- Closes one flank of a small robot's trunk and carries the servo that swings the arm. 2,000 a year, indoor use.
- Datum: z up from the hip axes, x outward and y fore-aft from the trunk's middle, in mm.
- Front and rear trunk plates: inner faces at y = ±20.25, with 2.2 holes at x 53, z 47 and 84, reached only from outside.
- Their top tabs end at z 98, with M2 threads at x 53.25, y ±13. The trunk's lid rests at z 99.
- Servo: output face at x 59, axis at z 75, case 20 wide from z 45 to 85. Pilot holes for 2 mm tapping screws at z 54.5, y ±7 and z 47.5, y 0. A boss of 13 diameter stands 1.5 proud; the 20 mm horn starts at x 61.5.
- Below z 41 a battery connector is drawn out sideways.
- Loads: 1.67 N m about the servo axis, 0.3 N m of tilt from the arm.

The part has to fill the 1 mm between tabs and lid, so 1 mm sheet is given. Aluminium 5052-H32 bends well at that thickness, and laser cutting with three bends needs no tooling.

Two side flanges, 40.5 mm over their outer faces, fit between the trunk plates. Nobody can hold a nut inside a closed trunk, so the flanges have 4.2 mm holes for pressed-in M2 nuts. The top flange has plain 2.2 mm holes and is clamped between lid and tabs.

The servo's face lies against the plate. A window 16 mm wide lets the 13 mm boss through with 1.5 mm at each side, and the horn runs 1.5 mm off the outer face. Three screws hold the case. At stall the most loaded one takes about 94 N, which is 47 MPa of bearing pressure on a 2 mm screw in 1 mm sheet.

The plate ends at z 42, so the connector below stays free.

CAD program (build123d, mm):

```python
"""Shoulder plate. Lies on its outer face, with y up from the hip roll axes."""

import math
from build123d import *

T = 1.0
BEND_R = 1.0
SETBACK = BEND_R + T  # from the outside corner of a square bend to its flat
RELIEF = 0.6  # radius of the notch where a bend ends
CORNER_R = 1.0
SCREW_HOLE = 2.2
CLINCH_HOLE = 4.2
SERVO_H = 40.5
FACE = SERVO_H / 2
ROW_2 = 20.5
ROW_3 = 27.5
ROW_HALF = 7.0


def pair(row):
    return [(row, -ROW_HALF), (row, ROW_HALF)]


DRIVE_HOLES = [*pair(ROW_2), (ROW_3, 0)]
SIDE_X = 60.0
SHOULDER_Z = 75.0
TAB_TOP = 98.0
TOP_SCREW = (53.25, 13.0)
SIDE_BOTTOM, SIDE_FLANGE_TOP, SIDE_TOP_L = 42.0, 89.0, 10.0
SIDE_FLANGE_L, SIDE_SCREW_X, SIDE_SCREW_Z = 12.0, 53.0, (47.0, 84.0)
TOP_HALF = 20.0
BOSS_WINDOW_W, BOSS_WINDOW_Z, BOSS_WINDOW_SILL = 16.0, (63.0, 67.0, 82.5), 8.0  # round the shoulder servo's boss: sill, widest, top


def setback(angle):
    return SETBACK * math.tan(math.radians(abs(angle) / 2))


def bend(sheet, start, end, angle):
    """Adds a bend along the edge start-end of the sheet that lies on this plane; a positive angle folds toward the plane's normal.
    Gives the plane of the flange, which lies left of the edge: x runs along the edge, and y counts from the outside corner."""
    a, b = sheet.from_local_coords(start), sheet.from_local_coords(end)
    along, up = (b - a).normalized(), sheet.z_dir
    hinge = Axis(a + up * (SETBACK if angle > 0 else -BEND_R), along if angle > 0 else -along)
    revolve(Face(Wire.make_polygon([a, b, b + up * T, a + up * T])), hinge, abs(angle))
    root = a + along * (sheet.origin - a).dot(along) - up.cross(along) * setback(angle)
    return Plane(Vertex(root).rotate(hinge, abs(angle)).center(), along, up.rotate(Axis((0, 0, 0), hinge.direction), abs(angle)))


def outline(*corners):
    """A face through corners (x, y) or (x, y, radius)."""
    face = Face(Wire.make_polygon([c[:2] for c in corners]))
    for x, y, radius in (c for c in corners if len(c) == 3):
        face = face.fillet_2d(radius, [face.vertices().sort_by_distance((x, y, 0))[0]])
    return face if face.normal_at().Z > 0 else -face


def both_sides(*half):
    """The corners of an outline that is symmetric about x = 0, from those of its +x half."""
    return [*half, *((-c[0], *c[1:]) for c in reversed(half) if c[0])]


def holes(places, diameter=SCREW_HOLE):
    with Locations(*places):
        Circle(diameter / 2, mode=Mode.SUBTRACT)


x, top = FACE - SETBACK, TAB_TOP + T - SETBACK
notch = SIDE_FLANGE_TOP + 2 * RELIEF
sill, widest, lintel = BOSS_WINDOW_Z
with BuildPart() as plate:
    with BuildSketch():
        add(outline(*both_sides((x, SIDE_BOTTOM), (x, notch), (TOP_HALF - T, notch), (TOP_HALF - T, top))))
        holes([(s * x, SIDE_FLANGE_TOP + RELIEF) for s in (-1, 1)], 2 * RELIEF)
        add(outline(*both_sides((BOSS_WINDOW_SILL / 2, sill, CORNER_R), (BOSS_WINDOW_W / 2, widest, CORNER_R), (BOSS_WINDOW_W / 2, lintel, RELIEF))), mode=Mode.SUBTRACT)
        holes([(across, SHOULDER_Z - row) for row, across in DRIVE_HOLES])
    extrude(amount=T)
    for s in (-1, 1):  # flanges that the torso plates are screwed to
        start, end = ((s * x, SIDE_FLANGE_TOP), (s * x, SIDE_BOTTOM))[::s]
        with BuildSketch(bend(Plane.XY, start, end, 90)):
            add(outline((-s * SIDE_BOTTOM, SETBACK), (-s * SIDE_BOTTOM, SIDE_FLANGE_L, CORNER_R),
                        (-s * SIDE_FLANGE_TOP, SIDE_FLANGE_L, CORNER_R), (-s * SIDE_FLANGE_TOP, SETBACK)))
            holes([(-s * z, SIDE_X - SIDE_SCREW_X) for z in SIDE_SCREW_Z], CLINCH_HOLE)
        extrude(amount=T)
    with BuildSketch(bend(Plane.XY, (T - TOP_HALF, top), (TOP_HALF - T, top), 90)):
        add(outline(*both_sides((TOP_HALF - T, SETBACK), (TOP_HALF - T, SIDE_TOP_L, CORNER_R))))
        holes([(s * TOP_SCREW[1], SIDE_X - TOP_SCREW[0]) for s in (-1, 1)])
    extrude(amount=T)

result = plate.part
```
